Below the nose of a vibrating bug hang the four leads of two lamps, each 0.5 mm square, and equal poles must be joined across the centre line. The tips of the two positive leads stand 3.9 mm to either side of that line, and those of the two negative leads 4.9 mm; each pair ends at one level. Each joint across carries up to 50 mA and must also leave room between the leads for a hand-soldered tap that takes two more wires. Only the lamps' leads and the tap's thin wires pull on it. With two in every set, 4,000 are needed a year.

Each pair of tips is level, so a straight wire laid under them does the job, and the open stretch between them takes the tap.

Tinned copper, 0.4 mm thick, is ample for 50 mA and solders without preparation. The wider pair sets the length: its tips are 9.8 mm apart, and 10 mm reaches just past the middle of both leads. Under the narrower pair the same piece reaches 1.1 mm past the middle of each lead, which does no harm, so one length serves both places and the builder cannot mix them up. The wire is straightened and cut, with no bend.

The model, in build123d:

```python
"""Cross link."""

from build123d import *

LINK_D = 0.4
LINK_L = 10

with BuildPart() as link:
    with BuildSketch(Plane.YZ):
        Circle(LINK_D / 2)
    extrude(amount=LINK_L / 2, both=True)

result = link.part
```
